The drive that twists a running robot's upper arm needs a rear cover. No lead passes through its output, which turns 330°, so the elbow's four thin wires must leave through the middle of this cover and are then glued to its back, 28 mm from the centre.

Depths run back from the drive's output face, angles start at the plug. The housing is 74 mm outside, with a 69 mm bore that ends at depth 53.5. In the corner at depth 41, against a plate, lies an O-ring of 66 x 1.5, which the cover must squeeze. Three M3 countersunk screws come in through the housing at depth 48.5, at 60°, 180° and 300°. The driver board is 61 across, its face at depth 48.5, with parts about 10 high on it. A soft boot, 12.5 x 13.5, seals the plug at 0°, centred at depth 53.5; the housing has a notch for it, 13 wide, from depth 46.5 to its end. Behind, there is room to depth 75. Make 200 a year.

The cover seals a board, holds three screws and lets one lead out. It is a cup turned from 7075 bar, because the O-ring and the housing's bore ask for a round, true spigot.

The spigot is 68.94 mm outside and 62 inside, which clears the 61 mm board by 0.5 all round. Its front edge has a 1.9 chamfer that pushes the O-ring into its corner. The wall of about 3.5 mm gives each M3 screw some seven turns of thread. The floor is 1.5 thick and starts at depth 60.5, behind the tallest parts.

The plug's window is 12 x 13 with 2.5 corners, slightly smaller than the boot, and closed all round so that the boot is squeezed on every side. The elbow's wires leave by an 8 mm hole in the middle, chamfered at both mouths so that it doesn't cut them. The back round it is flat, for the bead of glue. That bead lies 28 mm away and alone would leave the hole open round the wires; it faces up when the arm hangs, so water would run in onto the board. Once the cover is screwed on and the wires are drawn through, the 8 mm hole is therefore filled round and between them with silicone: neutral-cure, which spares the board's copper, and a stiff paste, which doesn't drip through. Whoever takes the cover off later cuts the filling out and renews it.

The part in build123d (millimetres):

```python
"""Twist cap."""

import math
from dataclasses import dataclass
from build123d import *

PRESS = 0.03
SLIP = 0.06
LEAD_IN = 0.4


@dataclass(frozen=True)
class Stage:
    """A planetary stage whose ring stands still."""
    module: float
    teeth: tuple         # sun, planet, ring
    planets: int
    face: float

    @property
    def circles(self):
        return [self.module * count for count in self.teeth]

    @property
    def axles(self):
        return ring_of(self.planets, sum(self.circles[:2]), 0)

    @property
    def ratio(self):
        return 1 + self.teeth[2] / self.teeth[0]


@dataclass(frozen=True)
class Drive:
    """A joint drive. Its output face is z = 0, its plug points along X, and depths run back from that face, toward -Z."""
    name: str
    d: float
    length: float
    roller: tuple        # crossed roller bearing: bore, outside, width
    ball: tuple          # rotor bearings: bore, outside, width
    rotor_press: float   # the rotor's interference on its shaft
    case_screws: tuple   # count, thread, circle
    out_screws: tuple
    cap_screws: int
    pilot: float
    boss: float          # hub of the driven link
    land: float          # how far that hub bears on the inner ring
    opening: float       # hole in the carrying link, whose rim bears on the outer ring
    seat: float          # thickness of the carrying link
    flange: float
    pins: tuple          # carrier pins: count, diameter
    dowels: tuple        # how many of them stand out into the link, and its holes for them
    stages: tuple        # at the motor, at the output
    carrier: float       # plate or thrust washer between flange and planets
    lobe: float          # four of them key the ring gear
    wall: tuple          # depths of the wall between gears and motor
    motor: tuple         # stator outside, air gap, stack
    deck: float          # depth of the board's face
    cap_bore: tuple      # spigot outside, inside
    tube: float
    ways: int            # pins of its plugs
    window: float        # for the inlet's plug
    cable: float
    lead_y: float        # where the windings' leads rise to the board
    lead_hole: float
    relief: tuple        # where the bearing plate's rim stands back from the phases' copper: half width, from
    gap_pad: float       # its thickness before the board squeezes it

    @property
    def ratio(self):
        return round(math.prod(stage.ratio for stage in self.stages), 3)

    @property
    def board(self):
        return self.cap_bore[1] - 1

    @property
    def board_holes(self):
        return ring_of(3, self.board - 7, 30)

    @property
    def phase_places(self):
        return [(k * PHASE_PITCH, self.lead_y) for k in (-1, 0, 1)]

    @property
    def sockets(self):
        """X of the pegs of the inlet, which faces the window, and of the outlet, which faces the hollow shaft."""
        return self.board / 2 - 5.2, 9.6 - self.board / 2

    @property
    def gear(self):
        return self.roller[1] - 6

    @property
    def lobes(self):
        return ring_of(4, self.gear + 5 - self.lobe)

    @property
    def pin_places(self):
        return ring_of(self.pins[0], self.out_screws[2], 0)

    @property
    def dowel_places(self):
        return self.pin_places[:self.dowels[0]]

    @property
    def stack(self):
        return self.wall[1] + 2.5, self.wall[1] + 2.5 + self.motor[2]

    @property
    def plate(self):
        """Depths of the bearing plate's web."""
        return self.stack[1] + 2.5, self.stack[1] + 4.5

    @property
    def well(self):
        """Diameter and depth of the bearing plate's well, in which the encoders' rings turn."""
        return self.tube + 23, self.deck - BOARD_T - 6.7

    @property
    def pad_seat(self):
        """Depth of the bearing plate's face on which the board squeezes the gap pad."""
        return round(self.deck - BOARD_T - PAD_GAP, 1)

    @property
    def journals(self):
        """Depths of the rear faces of the two rotor bearings."""
        return self.wall[0] + 1 + self.ball[2], self.well[1] - 1.2

    @property
    def seam(self):
        return self.deck + 5

    @property
    def plug(self):
        """On the skin, in the middle of the window; its X points toward the output."""
        return Plane((self.d / 2, 0, SILL - self.deck - WINDOW_H / 2), (0, 0, 1), (1, 0, 0))


SMALL = Drive("Small", d=74, length=62, roller=(50, 61, 5), ball=(12, 21, 5), rotor_press=PRESS, case_screws=(6, 3, 67.5), out_screws=(6, 4, 38), cap_screws=3,
              pilot=25, boss=54, land=54, opening=57, seat=6, flange=7, pins=(3, 4), dowels=(1, 4.1),
              stages=(Stage(0.5, (24, 36, 96), 3, 3), Stage(0.5, (24, 36, 96), 3, 7)), carrier=2, lobe=7, wall=(21, 23),
              motor=(67, 49, 11), deck=48.5, cap_bore=(69, 62), tube=8, ways=4, window=12, cable=2.8, lead_y=27, lead_hole=1.75, relief=(20.5, 0), gap_pad=2.5)
BOARD_T = 1.6
PHASE_PITCH = 5.4
CAP_FLOOR = 1.5
CAP_THREAD = 3
SEAL = 1.5
PAD_GAP = 2.4
SILL = 1.5
WINDOW_H = 13
WINDOW_R = 2.5
ACROSS = {"x": Plane.YZ, "y": Plane.XZ, "z": Plane.XY}
CUT = Mode.SUBTRACT
CENTRE = [(0, 0)]


def polar(radius, angle):
    return radius * math.cos(math.radians(angle)), radius * math.sin(math.radians(angle))


def ring_of(count, circle, first=None):
    """Evenly spaced points on a circle; unless told otherwise they straddle the X axis."""
    return [polar(circle / 2, (180 / count if first is None else first) + 360 * k / count) for k in range(count)]


def outline(corners=(), circles=(), blend=0):
    """A polygon of (u, v) or (u, v, corner radius), merged with circles (u, v, diameter); blend rounds the corners that are left."""
    with BuildSketch() as sketch:
        if corners:
            Polygon(*[c[:2] for c in corners], align=None)
            for u, v, radius in (c for c in corners if len(c) == 3):
                fillet(sketch.vertices().sort_by_distance((u, v, 0))[0], radius)
        for u, v, d in circles:
            with Locations((u, v)):
                Circle(d / 2)
        if blend:
            ends = [(edge @ t, edge % t) for edge in sketch.edges() for t in (0, 1)]
            ways = {v: [way for point, way in ends if (point - Vector(v)).length < 1e-4] for v in sketch.vertices()}
            fillet([v for v, (a, b) in ways.items() if a.cross(b).length > 0.05], blend)
    return sketch.sketch


def block(u0, u1, v0, v1, radius=0):
    """A rectangle between limits, with rounded corners."""
    with BuildSketch() as sketch:
        with Locations(((u0 + u1) / 2, (v0 + v1) / 2)):
            RectangleRounded(abs(u1 - u0), abs(v1 - v0), radius) if radius else Rectangle(abs(u1 - u0), abs(v1 - v0))
    return sketch.sketch


def discs(d, points=CENTRE):
    with BuildSketch() as sketch:
        with Locations(*points):
            Circle(d / 2)
    return sketch.sketch


def slab(across, start, end, sketch, mode=Mode.ADD):
    """Extrudes a sketch from one coordinate to another, along a named axis or a plane's normal."""
    plane = ACROSS[across] if isinstance(across, str) else across
    way = Vector(0, 1, 0) if plane is ACROSS["y"] else plane.z_dir
    extrude(sketch.moved(Pos(way * start) * plane.location), amount=end - start, dir=way, mode=mode)


def drill(across, start, end, d, points=CENTRE):
    slab(across, start, end, discs(d, points), CUT)


def turn(profile, plane=Plane.XY, mode=Mode.ADD):
    """Revolves a closed profile of (diameter, height) or (diameter, height, chamfer) about a plane's normal."""
    corners, points = [Vector(p[0] / 2, p[1]) for p in profile], []
    for k, corner in enumerate(corners):
        beside = (corners[k - 1], corners[(k + 1) % len(corners)])
        points += [corner + (p - corner).normalized() * profile[k][2] for p in beside] if len(profile[k]) == 3 else [corner]
    half = outline([(p.X, p.Y) for p in points]).moved(plane.location * Plane.XZ.location)
    revolve(half, Axis(plane.origin, plane.z_dir), mode=mode)


def cap_screw_planes(drive):
    """A plane on the head of each screw round the housing, just under its skin."""
    return [Plane((x, y, -drive.deck), (0, 0, 1), (x, y, 0)) for x, y in ring_of(drive.cap_screws, drive.d - 0.5)]


def window_outline(drive, grow=0):
    return block(-WINDOW_H / 2 - grow, WINDOW_H / 2 + grow, -drive.window / 2 - grow, drive.window / 2 + grow, WINDOW_R + grow)


def plug_window(drive):
    """Closed all round for the boot to seal in; its sill lies below the board's face."""
    slab(drive.plug, (drive.cap_bore[1] - drive.d) / 2 - 2, 10, window_outline(drive), CUT)


def cap_spigot(drive):
    """Its chamfer squeezes the O-ring into the corner between housing and bearing plate."""
    outside, inside = drive.cap_bore
    return [(inside, -drive.plate[1] - 0.1), (outside - SLIP, -drive.plate[1] - 0.1, SEAL + 0.4), (outside - SLIP, -drive.seam)]


drive = SMALL
hole = 8  # for the elbow's wires; filled round them with neutral-cure silicone once the cap is on

floor, step, ledge = CAP_FLOOR - drive.length, (drive.d - drive.cap_bore[1]) / 4, -drive.seam - 4.5
mouth = (LEAD_IN,) if hole else ()
with BuildPart() as cap:
    turn([*cap_spigot(drive), (drive.d - step, -drive.seam), (drive.d - step, ledge, 0.6), (drive.d - 2 * step, ledge),
          (drive.d - 2 * step, -drive.length, 1), (hole, -drive.length, *mouth), (hole, floor, *mouth), (drive.cap_bore[1], floor)])
    plug_window(drive)
    for plane in cap_screw_planes(drive):
        drill(plane, 0, (drive.cap_bore[1] - drive.d) / 2 - 1, CAP_THREAD)

result = cap.part
```
